Each driven wheel of our 48 kg indoor robot slides up and down on two of these; we need 800 a year. The rod stands between two plates whose faces are 120 mm apart, held by an M6 screw at each end that reaches in up to 13 mm.

Measured from the lower face, a ball bush of 10 mm bore and 55 mm length runs between 4 and 80 mm. A rubber washer sits round the foot. The carriage above the bush has an 11 mm hole, and its top face is at 71 mm at rest. The rod itself must stop that face after 11 mm of rise, with up to 140 N. A coil spring of 14.8 mm inside diameter stands on the carriage and surrounds the rod up to the upper plate.

If the robot is tipped onto one wheel, the bush puts a moment of 10.6 N m on each rod.

Balls run directly on this rod, so surface hardness matters more than strength. The moment of 10.6 N m over 120 mm gives 88 N at the ends. With the bush at its highest that bends the rod with 3.5 N m, only 36 MPa at 10 mm diameter.

C45 can be induction hardened where the bush runs, and that length is then ground to 9.98 mm. The rest is plain turning on a centre.

The stop is a shoulder at 82.15 mm, where the rod grows to 12.7 mm. That is too big for the carriage's 11 mm hole, yet leaves 1 mm all round inside the spring. The ring of contact is about 32 mm², so 140 N presses with under 5 MPa.

Both ends are tapped M6, 15 mm deep, and chamfered 0.5 mm; the lower chamfer also helps the bush on.

CAD program (CadQuery, mm):

```python
"""Guide rod."""

import cadquery as cq

BASE_T = 6.35
PLATE_Z = 68.5
POST_L = 120
POST_THREAD = 15
PLATE_TOP = PLATE_Z + BASE_T
WHEEL_D = 165
AXLE_Z = WHEEL_D / 2
AXLE_FLAT = 6.5
CARRIAGE = (34, 120, 57)
CARRIAGE_Z = AXLE_Z + AXLE_FLAT
ROD_D = 10
ROD_TOP_D = 12.7
BUMP = 11
SPRING_Z = CARRIAGE_Z + CARRIAGE[2]


def turned(points):
    """A round piece from its half section (radius, z)."""
    return cq.Workplane("XZ").polyline(points).close().revolve(360, (0, 0), (0, 1))


def tapped_ends(body, d, depth):
    for end in (">Z", "<Z"):
        body = body.faces(end).workplane(origin=(0, 0, 0)).hole(d, depth)
    return body


ROD_STEP = SPRING_Z + BUMP - PLATE_TOP

r, top = ROD_D / 2 - 0.01, ROD_TOP_D / 2
rod = turned([(0, 0), (r - 0.5, 0), (r, 0.5), (r, ROD_STEP), (top, ROD_STEP), (top, POST_L - 0.5), (top - 0.5, POST_L), (0, POST_L)])  # the shoulder stops the carriage's rise
rod = tapped_ends(rod, 6, POST_THREAD)

result = rod
```
